A 3 mm steel cable in a powered knee runs down the shin, turns round and goes up again. Please design the wheel it turns on. There is one on each side of the leg, so 24 a year.

Zero is the face of a pad on the frame, 19 mm across, that carries the bearing; measure outward from it. The frame's wall lies 0.5 mm behind the pad. The bearing is 15 × 32 × 9 mm, from 0 to 9 mm, with its inner ring held by an axle head 19 mm across that ends at 11 mm. The cable's middle runs 3.3 mm from zero and comes down 18.5 mm in front of the wheel's axis. A cover closes over the wheel at 13.8 mm. Nothing else stands within 21 mm of that axis.

The cable pulls up to 2.4 kN on both strands. The wheel rocks through about 160° each time the knee bends fully. It must not creep off its bearing. The calf is dry but dusty.

The cable's line fixes the groove's middle at 18.5 mm radius, and the bearing takes up 16 mm of that. Only 1 mm of metal remains between the groove's floor and the bearing. The steel ring directly behind it carries the pressure, about 2,400/(18.5 × 3) = 43 MPa under the rope.

The groove has a round bottom, 3.2 mm wide, so the strands are supported from the sides. The rim stands at 39 mm diameter, 1 mm above the cable's middle, and clears its surroundings by 1.5 mm.

The wheel is 10 mm wide. On the outside a lip, 29.5 mm in the bore, laps over the outer ring and stops the wheel from creeping toward the frame; the ring is also a light press in its seat.

Rim, groove and seat are turned in one chucking so the groove runs true. Material is 7075-T6, hard anodised because the rope works in the groove. The bearing's seat is masked: a coat of 0.05 mm would narrow it by as much, and turn the press of 0.012 mm into 0.06 mm, which could jam the bearing.

The part in CadQuery (millimetres):

```python
"""Idler."""

import cadquery as cq

CABLE_X, CABLE_D = 26.3, 3
IDLER_R = 18.5
BLOCK_X = 22.5
PAD_H = 0.5
IDLER_BEARING = (15, 32, 9)
LEAD_IN = 0.4
RING_PRESS = 0.012
IDLER_SEAT = IDLER_BEARING[1] - RING_PRESS
GROOVE_W = 3.2  # its round bottom beds the cable
IDLER_D = 39
IDLER_W = 10
IDLER_LIP = 29.5


def cable_groove(radius, middle):
    """What is turned out of a wheel that carries the cable's middle at that radius."""
    length = 3 * GROOVE_W
    return (
        cq.Workplane("XZ")
        .moveTo(radius - CABLE_D / 2 + length / 2, middle)
        .slot2D(length, GROOVE_W)
        .revolve(360, (0, 0, 0), (0, 1, 0))
    )


IDLER_IN = BLOCK_X + PAD_H
IDLER_GROOVE = CABLE_X - IDLER_IN

r, rim = IDLER_SEAT / 2, IDLER_D / 2
idler = (
    cq.Workplane("XZ")
    .polyline([
        (r, LEAD_IN),
        (r + LEAD_IN, 0),
        (rim, 0),
        (rim, IDLER_W),
        (IDLER_LIP / 2, IDLER_W),
        (IDLER_LIP / 2, IDLER_BEARING[2]),
        (r, IDLER_BEARING[2]),
    ])
    .close()
    .revolve(360, (0, 0, 0), (0, 1, 0))
    .cut(cable_groove(IDLER_R, IDLER_GROOVE))
)

result = idler
```
